Where a branch bar is welded to the upper edge of a through-going busbar, no tape can be wound. This piece is the first layer of insulation there.
- Both bars are 80 x 4.5 mm with 0.8 mm edge radii, and lie in one plane. From the crossing of their centre lines, the run's bar reaches 40 mm up and down; the weld is at 40 mm up.
- Wound film starts 60.5 mm out on all three arms. Its second layer comes back over this piece to 40.5 mm.
- Resin later fills the two inside corners above the run's bar.
- Facing bars are 1.5 mm apart. That gap also holds a 0.5 mm sheet and a second layer on each bar.
- 8 kV impulse at 400 V working voltage; the copper may reach 105 °C.
- Quantity: 2,000 a year.

The lower edge of the run's bar is the only one free along the whole joint, so the film goes on from below. One blank is folded round that edge and stuck to both faces, and no seam lies on the lower edge.

The gap sets the thickness: 1.5 mm less the 0.5 mm sheet leaves 1 mm for four equal layers, 0.25 mm each. Self-adhesive polyester film of class B stands 130 °C, against 105 °C at the copper.

The piece is 121 mm long, so it meets the wound film at 60.5 mm each way and gives its second layer a 20 mm lap. On each face a tongue 78.4 mm wide runs up the branch to 60.5 mm, which covers the weld and gives the same lap there. Beside the tongue the film stops at 39.2 mm, where the bar's edge radius begins, so it needn't bend over that edge.

The flat blank is about 205 x 121 mm, die cut from a roll and creased to the bar's edge.

The model, in CadQuery:

```python
"""Inner fold."""

import cadquery as cq

BAR_WIDTH = 80
BAR_THICK = 4.5  # 2.8 A/mm2
BAR_EDGE = 0.8
WRAP = 0.5  # two layers of polyester film
LAYER = WRAP / 2
LAP = 20  # of the wound film's second layer on the inner fold
PATCH = 0.5
STACK_PITCH = BAR_THICK + 2 * WRAP + PATCH
STACK_EDGE = BAR_WIDTH / 2 + WRAP
BAR_FLAT = BAR_WIDTH / 2 - BAR_EDGE


def both_sides(half):
    """A closed outline from its half at +x."""
    return [*half, *[(-y, z) for y, z in reversed(half)]]


def inner_leaf():
    reach = STACK_EDGE + LAP
    return [(reach, BAR_FLAT), (BAR_FLAT, BAR_FLAT), (BAR_FLAT, reach)]


def rounded_bar(length, depth):
    return (
        cq.Workplane("XY", origin=(0, 0, BAR_WIDTH / 2))
        .box(length, BAR_THICK + 2 * depth, 2 * (BAR_WIDTH + depth))
        .edges("|X")
        .fillet(BAR_EDGE + depth)
    )


leaf = inner_leaf()
under = 0

reach = leaf[0][0]
outline = (
    cq.Workplane("XZ")
    .polyline(both_sides([(reach, -BAR_WIDTH), *leaf]))
    .close()
    .extrude(STACK_PITCH, both=True)
)
film = (
    rounded_bar(2 * reach, under + LAYER)
    .cut(rounded_bar(2 * reach, under))
    .intersect(outline)
)

result = film
```
